Please design the lid under a small servo. It closes the case, supports the circuit board and shuts the lead's grommet into its notch. Take the case's lower rim as z 0, with z up into the case and x toward the lead from the middle, mm.

The rim is 35.74 × 14.94 outside with 0.9 walls. Four 1.4 screws come from below on 32.8 × 12, through columns of 1.65 radius. Their heads are 2.2 × 0.8 and may not stand out. You have 2.2 below the rim.

A glued motor, 15.5 × 12, is centred at x −8.7. Its back is at z −0.3, with a 4 mm cap to −0.7 and tags to −0.6. The board's underside is at z 2.05, from x 0.2 to 14.4 and 12.8 wide, pressed down by foam. The grommet's inner collar, 5.9 wide and 0.8 thick, reaches down to z −0.35 just inside the end wall.

100,000 a year, very price-sensitive.

A flat tray moulded in PBT-GF30 does all of this with a straight-pull tool. It is 1.8 high with a 0.9 floor, which clears the motor's cap and tags.

Corner recesses 0.9 deep sink the 0.8 screw heads and leave 0.9 of plastic under them. They are open to the outside, so they need no thin outer wall.

A lip 0.9 high with 0.04 play locates the lid in the case. It is left out at the grommet. Round the motor there is no room for it except at two short stubs on the end wall. Four posts rise to the board's underside near its long edges, so the foam has something to press against. A cross rib ends 0.2 behind the motor and catches it if the glue lets go.

The gate is in the middle of the outer face, in a dimple 0.15 deep, so its mark does not stand out.

CAD program (FreeCAD, mm):

```python
"""Bottom cover. Here z = 0 is its outer face, and the case's lower rim lies at z = 1.8."""

import FreeCAD as App
import Part
from FreeCAD import Vector
from math import radians, sqrt, tan

LENGTH = 36
WIDTH = 15.2
CORNER_R = 1
COVER_H = 1.8
SEAM_Z = 16.8
DRAFT = 0.5
WALL = 0.9
RIB = 0.8
ROOM_R = 0.5
LIP_H = 0.9
LIP_PLAY = 0.04
END_PLAY = 0.2
LEAD_IN = 0.3
RELIEF = 0.1
SLOPE = tan(radians(DRAFT))
RIM_INSET = (SEAM_Z - COVER_H) * SLOPE
SCREW_X = 32.8
SCREW_Y = 12
SCREW_HOLE = 1.6
COLUMN_R = 1.65
RECESS_R, RECESS_H, COVER_EDGE_R, COVER_DRAFT = 1.35, 0.9, 0.45, 2
DIMPLE_D, DIMPLE_DEPTH, GATE_PIP_D = 2, 0.15, 1
STAGES = [(0.2, 10, 52, 0.35, 20), (0.3, 10, 32, 0.3, 25), (0.35, 9, 27, 0.25, 25), (0.5, 9, 25, 0.25, 25)]  # the servo's gear stages, whose centre distances place the motor
CENTRES = [module * (small + large) / 2 for module, small, large, *_ in STAGES]
OUTPUT_X = 6
MIDDLE_X = OUTPUT_X - CENTRES[3]
MOTOR_X = MIDDLE_X - CENTRES[0]
MOTOR_D = 15.5
MOTOR_FLATS = 12
MOTOR_L = 13
MOTOR_Z = 14.5
MOTOR_RIB_PITCH = 6
MOTOR_BACK_Z, STUB_Y = MOTOR_Z - MOTOR_L - END_PLAY, 3.45  # where the cover backs the motor, and the two stubs of its lip beside it
WIRE_D = 1.1
LEAD_Z = 3.3
COLLAR_W = 5.9
INNER_COLLAR_T = 0.8
BOARD_Z = LEAD_Z + WIRE_D / 2
POST_XS = (2.4, 13.2)
POST_L = 1.6


def rounded_rectangle(length, width, r, z):
    """A horizontal rectangular wire with round corners, centred on the z axis."""
    x, y = length / 2, width / 2
    d = r * (1 - sqrt(0.5))
    return Part.Wire([
        Part.LineSegment(Vector(r - x, -y, z), Vector(x - r, -y, z)).toShape(),
        Part.Arc(Vector(x - r, -y, z), Vector(x - d, d - y, z), Vector(x, r - y, z)).toShape(),
        Part.LineSegment(Vector(x, r - y, z), Vector(x, y - r, z)).toShape(),
        Part.Arc(Vector(x, y - r, z), Vector(x - d, y - d, z), Vector(x - r, y, z)).toShape(),
        Part.LineSegment(Vector(x - r, y, z), Vector(r - x, y, z)).toShape(),
        Part.Arc(Vector(r - x, y, z), Vector(d - x, y - d, z), Vector(-x, y - r, z)).toShape(),
        Part.LineSegment(Vector(-x, y - r, z), Vector(-x, r - y, z)).toShape(),
        Part.Arc(Vector(-x, r - y, z), Vector(d - x, d - y, z), Vector(r - x, -y, z)).toShape(),
    ])


def corners(z, r, height):
    """The four corners of the case, each out to r round its screw."""
    reach = 2 * COLUMN_R
    outline = rounded_rectangle(reach + 2 * r, reach + 2 * r, r, z)
    corner = Part.Face(outline).extrude(Vector(0, 0, height))
    return [corner.translated(Vector(i * (SCREW_X + reach) / 2, j * (SCREW_Y + reach) / 2, 0)) for i in (-1, 1) for j in (-1, 1)]


def room(z, wall, shrink, height):
    """The inside of the case between its walls and screw columns, drawn in by `shrink`."""
    inset = wall + shrink
    inside = Part.makeBox(LENGTH - 2 * inset, WIDTH - 2 * inset, height, Vector(inset - LENGTH / 2, inset - WIDTH / 2, z))
    inside = inside.cut(corners(z, COLUMN_R + shrink, height))
    if shrink < ROOM_R:
        # upright edges along the walls
        edges = []
        for e in inside.Edges:
            c = e.CenterOfMass
            if abs(c.z - z - height / 2) < 1e-4 and min(LENGTH / 2 - abs(c.x), WIDTH / 2 - abs(c.y)) < inset + 1e-4:
                edges.append(e)
        inside = inside.makeFillet(ROOM_R - shrink, edges)
    return inside


def cover_tray():
    """The hollow of the bottom cover, with room for the motor and the grommet's inner collar."""
    tray = room(WALL, RIM_INSET + WALL, RIB / 2, COVER_H - WALL)
    collar_w = COLLAR_W + 2 * LEAD_IN
    collar = Part.makeBox(2 * INNER_COLLAR_T, collar_w, COVER_H - WALL, Vector(LENGTH / 2 - RIM_INSET - WALL - 2 * INNER_COLLAR_T, -collar_w / 2, WALL))
    flats = MOTOR_FLATS + 2 * RELIEF
    motor = Part.makeCylinder(MOTOR_D / 2 + END_PLAY, COVER_H - MOTOR_BACK_Z, Vector(MOTOR_X, 0, MOTOR_BACK_Z))
    motor = motor.common(Part.makeBox(LENGTH, flats, COVER_H - MOTOR_BACK_Z, Vector(MOTOR_X - LENGTH / 2, -flats / 2, MOTOR_BACK_Z)))
    return tray.fuse([collar, motor]).removeSplitter()


rim = RIM_INSET + WALL

# the lip locates the cover; it is left out at the grommet, and round the motor but for two stubs
lip = room(WALL, rim, LIP_PLAY, COVER_H + LIP_H - WALL)
lip = lip.makeChamfer(LEAD_IN, [e for e in lip.Edges if e.CenterOfMass.z > COVER_H + LIP_H - 1e-4])
lip = lip.cut(room(WALL, rim, LIP_PLAY + RIB, COVER_H + LIP_H))
motor_gap = Part.makeBox(LENGTH, WIDTH, BOARD_Z, Vector(MIDDLE_X - LENGTH, -WIDTH / 2, 0))
stub_x = rim + LIP_PLAY + RIB - LENGTH / 2
motor_gap = motor_gap.cut([Part.makeBox(2 * RIB, RIB, BOARD_Z, Vector(stub_x - 2 * RIB, side * STUB_Y - RIB / 2, 0)) for side in (-1, 1)])
grommet_gap = Part.makeBox(LENGTH, COLLAR_W + 2 * LEAD_IN, BOARD_Z, Vector(0, -COLLAR_W / 2 - LEAD_IN, 0))
lip = lip.cut(motor_gap).cut(grommet_gap)

inset = COVER_H * tan(radians(COVER_DRAFT))
top = rounded_rectangle(LENGTH - 2 * RIM_INSET, WIDTH - 2 * RIM_INSET, CORNER_R - RIM_INSET, COVER_H)
bottom = rounded_rectangle(LENGTH - 2 * (RIM_INSET + inset), WIDTH - 2 * (RIM_INSET + inset), CORNER_R - RIM_INSET - inset, 0)
cover = Part.makeLoft([bottom, top], True, True)
cover = cover.makeFillet(COVER_EDGE_R, [e for e in cover.Edges if e.CenterOfMass.z < 1e-4])

# open corner recesses for the screw heads
cover = cover.cut(corners(0, RECESS_R, RECESS_H))
cover = cover.cut([Part.makeCylinder(SCREW_HOLE / 2, COVER_H, Vector(i * SCREW_X / 2, j * SCREW_Y / 2, 0)) for i in (-1, 1) for j in (-1, 1)])

# gate dimple
dimple = Part.makeCylinder(DIMPLE_D / 2, DIMPLE_DEPTH)
cover = cover.cut(dimple.cut(Part.makeCylinder(GATE_PIP_D / 2, DIMPLE_DEPTH)))

# tray, lip, posts under the board and a rib that backs the motor
cover = cover.cut(cover_tray())
cover = cover.fuse(lip).removeSplitter()
post_y = WIDTH / 2 - rim - LIP_PLAY - LEAD_IN - RIB / 2
ribs = [Part.makeBox(POST_L, RIB, BOARD_Z - WALL, Vector(x - POST_L / 2, side * post_y - RIB / 2, WALL)) for x in POST_XS for side in (-1, 1)]
ribs.append(Part.makeBox(RIB, MOTOR_FLATS + RIB, MOTOR_BACK_Z - WALL, Vector(MOTOR_X - MOTOR_RIB_PITCH / 2 - RIB / 2, -(MOTOR_FLATS + RIB) / 2, WALL)))
cover = cover.fuse(ribs).removeSplitter()

result = cover
Part.show(result)
```
